- Carries the fixed contacts of two phases in a 72.5 kV tap changer under oil, and insulates them from each other and from earth.
- Datum: the left M12 frame bolt, on the bar's centre line. Phase centres at 275 and 805 mm.
- Studs at ±18, ±54 and ±90 from each phase centre: 22 mm shank with flats 20.2 apart along the bar. Heads are 28 mm high; the thread starts 8.5 mm from the head.
- Bracket screws, M6, at ±114 from each phase centre and 19 above and below the line. Guide bolts, M6, at ±120 on the line.
- Right end butts on the drive's post at 1,224. Two M6 at 1,215, 19 above and below the line.
- A hanger encloses the bar at 540; its 5 mm dowel enters 13 mm from below.
- Load: about 50 N of weight at each phase, 313 N along the bar.
- Oil at 110 °C; oven dried. 300 a year.

The bar has to be insulator and beam at once, so it is phenolic laminate, milled and drilled from sanded sheet in one setting so that all holes through its face share a datum.

It is 70 mm high and 10 mm thick. The thickness takes up the 8.5 mm of plain shank and lets the nut clamp on thread. The longest span, from hanger to post, is 684 mm. With 50 N in its middle the bending moment is 8,550 N·mm, and the weakest section within the span, through a pair of bracket holes, has 6,800 mm³, so the stress is about 1.3 MPa.

The stud holes are 22.2 mm with flats 20.4 apart, which keeps a stud from turning while its nut is tightened. M6 holes are 6.6 mm and the frame hole 13.5 mm. The left end runs 25 mm past the frame bolt. The dowel hole, 5.1 mm and 14 deep, leaves about 2.4 mm of laminate on each side.

The part in CadQuery (millimetres):

```python
"""Long bar. x = 0 is the middle of the tap changer, 1,010 to the right of the left frame bolt; y points up, and z = 0 is the face under the stud nuts."""

import math
import cadquery as cq

TAPS = 5
PITCH = 36
PHASES = (-735, -205, 735)
HANGER_X, DRIVE_X = (PHASES[0] + PHASES[1]) / 2, (PHASES[1] + PHASES[2]) / 2
STUD_XS = [(k - TAPS / 2) * PITCH for k in range(TAPS + 1)]
SIDES = (-1, 1)
CLEAR = {5: 5.5, 6: 6.6, 8: 9, 12: 13.5}  # clearance holes, ISO 273
BAR_H, BAR_T, BAR_END, BAR_GAP, FIXING_X = 70, 10, 1035, 51, 1010  # the bars end BAR_GAP short of the shaft
GUIDE_X = 120
HANGER_PIN_HOLE = 5.1
HANGER_PIN_DEPTH = 14
STUD_D = 22
STUD_PLAY = 0.2
STUD_AF = 20.2  # flats on head and shank key the stud in the bar, take a spanner and leave 15.8 between taps
FOOT_X = 114
DRIVE_FOOT_X = 60
FOOT_SCREWS = 38
LOOPS = [(x, side) for x in PHASES for side in SIDES]
GUIDES = [x + side * GUIDE_X for x, side in LOOPS]


def point_of(d):
    """Length of a 118 degree drill's point."""
    return d / 2 / math.tan(math.radians(59))


def drilled(d, depth, origin):
    """The room of a blind hole that runs along +y from origin."""
    return (
        cq.Workplane("XY", origin=origin)
        .polyline([(0, 0), (d / 2, 0), (d / 2, depth), (0, depth + point_of(d))])
        .close()
        .revolve(360, (0, 0), (0, 1))
    )


def flatted(d, af, height):
    """A cylinder down from z = 0 between two flats that are af apart along x."""
    flats = cq.Workplane("XY").rect(af, 2 * d).extrude(-height)
    return cq.Workplane("XY").circle(d / 2).extrude(-height).intersect(flats)


STUD_HOLE = (STUD_D + STUD_PLAY, STUD_AF + STUD_PLAY)


def stud_places(start, end):
    return [(x + dx, 0) for x in PHASES for dx in STUD_XS if start < x < end]


def bar_holes(start, end):
    """Round holes of the fixed bar between start and end, by diameter."""
    feet = [x + side * FOOT_X for x, side in LOOPS] + [DRIVE_X + side * DRIVE_FOOT_X for side in SIDES]
    holes = {
        CLEAR[12]: [(side * FIXING_X, 0) for side in SIDES],  # insulating M12 to the transformer's wooden lead frame
        CLEAR[6]: sorted([(x, side * FOOT_SCREWS / 2) for x in feet for side in SIDES] + [(x, 0) for x in GUIDES]),
    }
    return {d: [p for p in places if start < p[0] < end] for d, places in holes.items()}


def fixed_bar(start, end):
    bar = cq.Workplane("XY").moveTo((start + end) / 2, 0).rect(end - start, BAR_H).extrude(-BAR_T)
    for d, places in bar_holes(start, end).items():
        bar = bar.pushPoints(places).circle(d / 2).cutBlind(-BAR_T)
    stud_hole = flatted(*STUD_HOLE, BAR_T).val()
    return bar.pushPoints(stud_places(start, end)).eachpoint(lambda loc: stud_hole.moved(loc), combine="cut")


LONG_BAR = (-BAR_END, DRIVE_X - BAR_GAP)

result = fixed_bar(*LONG_BAR).cut(
    drilled(HANGER_PIN_HOLE, HANGER_PIN_DEPTH, (HANGER_X, -BAR_H / 2, -BAR_T / 2))
)
```
